A casting machine and its separate control console each carry a plate for the unit's name and ratings, which has to stay legible in oil mist and under wiping. Both places are flat steel with four tapped M4 holes, 55 mm to either side of the plate's centre and 33 mm above and below it, for button-head screws with 7.6 mm heads. With 60 needed a year, one plate should suit both places, where keyways, switches and edges leave free 97 mm to the left of the centre, 90 mm to the right, 46 mm above and 67 mm below.

Nothing loads this plate, so legibility and the two places decide it. Aluminium 5052 doesn't rust in oil mist, and anodising gives it a hard face that stands wiping. The sheet is 1.52 mm thick, which is enough on a flat backing with a screw at each corner.

The outline is 122 × 78 mm. That puts the edge 6 mm beyond the screws' centres, so the heads, 3.8 mm in radius, lie 2.2 mm inside it. It also stays within the free space at both places. Between the heads 110 − 7.6 = 102 mm of width remains for the text. A blank plate would tell nobody anything, and ink on top of the anodising would wear off under wiping. So each unit's name and ratings, in letters at least 3 mm high, are printed into the open anodic layer before that is sealed. The machine's plate and the console's differ only in this print.

The four holes are 4.5 mm, which gives the M4 screws 0.5 mm of play for small errors in the tapped holes. The corners are rounded to 3 mm, so they don't catch a cloth.

Sixty a year don't pay for a punch, so outline and holes are cut together by laser.

The part in build123d (millimetres):

```python
"""Name plate."""

from build123d import *

CUT = Mode.SUBTRACT
SIDES = (1, -1)
RIGHT = (1, 0, 0)
BACK = (0, 1, 0)
UP = (0, 0, 1)
GA16 = 1.52
CLEARANCE = {3: 3.4, 4: 4.5, 5: 5.5, 6: 6.6, 8: 9, 10: 11, 12: 13.5, 16: 17.5, 20: 22}
NAME_SCREWS = [(a * 55, b * 33) for a in SIDES for b in SIDES]


def facing(at, way, x_way=None):
    """A place at a point, with its z along way."""
    return Location(Plane(origin=at, x_dir=x_way, z_dir=way))


def rods(d, starts, way, length, mode=Mode.ADD):
    """Round bosses or holes that run from each start along way."""
    with Locations(*[facing(at, way) for at in starts]):
        Cylinder(d / 2, length, align=(Align.CENTER, Align.CENTER, Align.MIN), mode=mode)


def outline(corners):
    """A face through corners (u, v) or (u, v, radius)."""
    with BuildSketch() as face:
        Polygon(*[c[:2] for c in corners], align=None)
        for u, v, radius in (c for c in corners if len(c) == 3):
            fillet(face.vertices().sort_by_distance((u, v, 0))[0], radius)
    return face.sketch


def rect(u0, u1, v0, v1, radius=0):
    return [(u, v, radius) if radius else (u, v) for u, v in ((u0, v0), (u1, v0), (u1, v1), (u0, v1))]


def prism(axis, section, start, end, mode=Mode.ADD):
    """A section in (y, z), (x, z) or (x, y), extruded along the axis x, y or z."""
    plane, way = {"x": (Plane.YZ, RIGHT), "y": (Plane.XZ, BACK), "z": (Plane.XY, UP)}[axis]
    extrude(Pos(Vector(way) * start) * (plane * outline(section)), amount=end - start, dir=way, mode=mode)


with BuildPart() as plate:
    prism("z", rect(-61, 61, -39, 39, 3), 0, GA16)  # name and ratings are printed into the open anodic layer, then sealed
    rods(CLEARANCE[4], NAME_SCREWS, UP, GA16, CUT)

result = plate.part
```
